- Houses the two stacked pistons that lift an air-operated gas valve open. Mass counts.
- Heights start at the bonnet's shoulder.
- Bonnet: M25 × 0.75 male thread from 1.5 to 4.4 mm, then a 23.4 mm spigot with an O-ring at 7.3 mm.
- Pistons: 23.4 mm discs on a 7.9 mm rod. Raised, their O-rings sit at 11.7 and 20.1 mm, and the rod's, in a 2 mm groove, at 16.25 mm. All drop 0.5 mm.
- The lower piston's 11.8 mm boss must stop at 14.5 mm.
- O-rings: greased 1.5 mm cord on 20.9 and 5.4 mm groove floors, squeezed 0.2 mm.
- Cap: the same male thread from 33.6 to 36.5 mm, shoulder at 38 mm, pulling up with 266 N.
- Air reaches 6.2 bar under each piston; the spaces above must breathe.
- Identical actuators stand 29 mm apart.
- 3,000 a year, for -10 to 60 °C.

Two pistons need two pressure rooms in one housing, so I leave a dividing wall solid in the bar. A separate wall would need its own seal and fixing. The part is turned from 6061-T6 for low mass and hard-anodised, threads masked, because the O-rings rub on its bores.

The groove floors plus squeezed cord give bores of 23.5 and 8 mm. The wall runs from 14.5 to 17.5 mm. Its lower face stops the piston, and its 3 mm spans the 2 mm groove throughout the 0.5 mm stroke.

An outside diameter of 28 mm leaves 1 mm between actuators. It also leaves 1.5 mm of metal round the M25 threads, where the cap's pull makes 266 N / 125 mm² = 2 MPa.

Piston rings are about 24 mm across when free. They pass the thread crests at 24.2 mm, then a 0.6 mm long cone squeezes them into the bore. Two 1 mm holes, at 13.9 and 29 mm, vent the spaces above the pistons. The upper piston's ring crosses the 29 mm hole on its way in, and a sharp inner edge could nick it, so that edge is rounded by 0.2 mm before the part is anodised. No ring reaches the other hole.

The model, in build123d:

```python
"""Cylinder."""

from math import radians, tan
from build123d import *

class Thread:
    """A thread on the piece's own z axis."""
    def __init__(self, male, d, pitch, start, end):
        self.male, self.d, self.pitch, self.start, self.end = male, d, pitch, start, end


def Drilled(at, way, d, depth, kind="drill"):
    """A hole of the kind drill, flat, land (milled) or tap."""
    return at, way, d, depth, kind


FRONT = (0, -1, 0)
ON_FLOOR = (Align.CENTER, Align.CENTER, Align.MIN)
COARSE = {2: 0.4, 3: 0.5, 4: 0.7}
DRILL_POINT, TAP_RUNOUT = 140, 3  # degrees; pitches drilled beyond a thread
EDGE, LEAD = 0.3, 0.6  # edge break, lead-in
VENT_D = 1
VENT_R = 0.2  # rounds the vent edge that an O-ring crosses
CYLINDER_D = 28
CYLINDER_H = 38
PISTON_D = 23.5
ROD_D = 8
WALL_Z = 14.5
WALL_H = 3
SPIGOT_L = 4.4
VENTS = (WALL_Z - LEAD, 29)
CYLINDER_THREADS = (Thread(False, 25, 0.75, 0, SPIGOT_L + LEAD), Thread(False, 25, 0.75, CYLINDER_H - SPIGOT_L - LEAD, CYLINDER_H))
CYLINDER_HOLES = [Drilled((0, CYLINDER_D / 2, z), FRONT, VENT_D, (CYLINDER_D - PISTON_D) / 2 + LEAD) for z in VENTS]  # vents


def steps(*rows, start=0, mode=Mode.ADD):
    """Diameters along z, each given with the height at which it ends."""
    for d, end in rows:
        with Locations((0, 0, start)):
            Cylinder(d / 2, end - start, align=ON_FLOOR, mode=mode)
        start = end


def bores(*rows, start=0):
    steps(*rows, start=start, mode=Mode.SUBTRACT)


def circles(piece, *places):
    """The round edges at these diameters and heights."""
    return [e for e in piece.edges().filter_by(GeomType.CIRCLE) for d, z in places
            if abs(e.radius - d / 2) < 1e-4 and (e.arc_center - Vector(0, 0, z)).length < 1e-4]


def drill(holes):
    for at, way, d, depth, kind in holes:
        outline = [(0, 0), (d / 2, 0), (d / 2, depth)]
        if kind == "tap":
            d, depth = d - COARSE[d], depth + TAP_RUNOUT * COARSE[d]
            outline += [(d / 2, outline[-1][1]), (d / 2, depth)]
        point = d / 2 / tan(radians(DRILL_POINT / 2)) if kind in ("drill", "tap") else 0
        across = Plane(at, z_dir=way).x_dir
        with BuildSketch(Plane(at, across, across.cross(Vector(way)))) as half:
            Polygon(*outline, (0, depth + point), align=None)
        revolve(half.sketch, Axis(at, way), mode=Mode.SUBTRACT)


def minor(thread):
    return round(thread.d - 1.08 * thread.pitch, 2)


low, high = CYLINDER_THREADS
mouths = (low.end + low.pitch, high.start - high.pitch)
with BuildPart() as p:
    steps((CYLINDER_D, CYLINDER_H))
    bores((low.d, low.end), (minor(low), mouths[0]), (PISTON_D, WALL_Z), (ROD_D, WALL_Z + WALL_H),
          (PISTON_D, mouths[1]), (minor(high), high.start), (high.d, high.end))
    with Locations(Pos(Z=mouths[0]), Pos(Z=mouths[1]) * Rot(X=180)):  # lead-ins for the O-rings
        Cone(minor(low) / 2, PISTON_D / 2, LEAD, align=ON_FLOOR, mode=Mode.SUBTRACT)
    chamfer(circles(p, (CYLINDER_D, 0), (ROD_D, WALL_Z)), EDGE)
    drill(CYLINDER_HOLES)
    crossed = Vector(0, PISTON_D / 2, VENTS[1])  # the upper piston's O-ring passes this vent on its way in
    fillet([e for e in p.edges() if (e @ 0.5 - crossed).length < VENT_D], VENT_R)  # before anodising

result = p.part
```
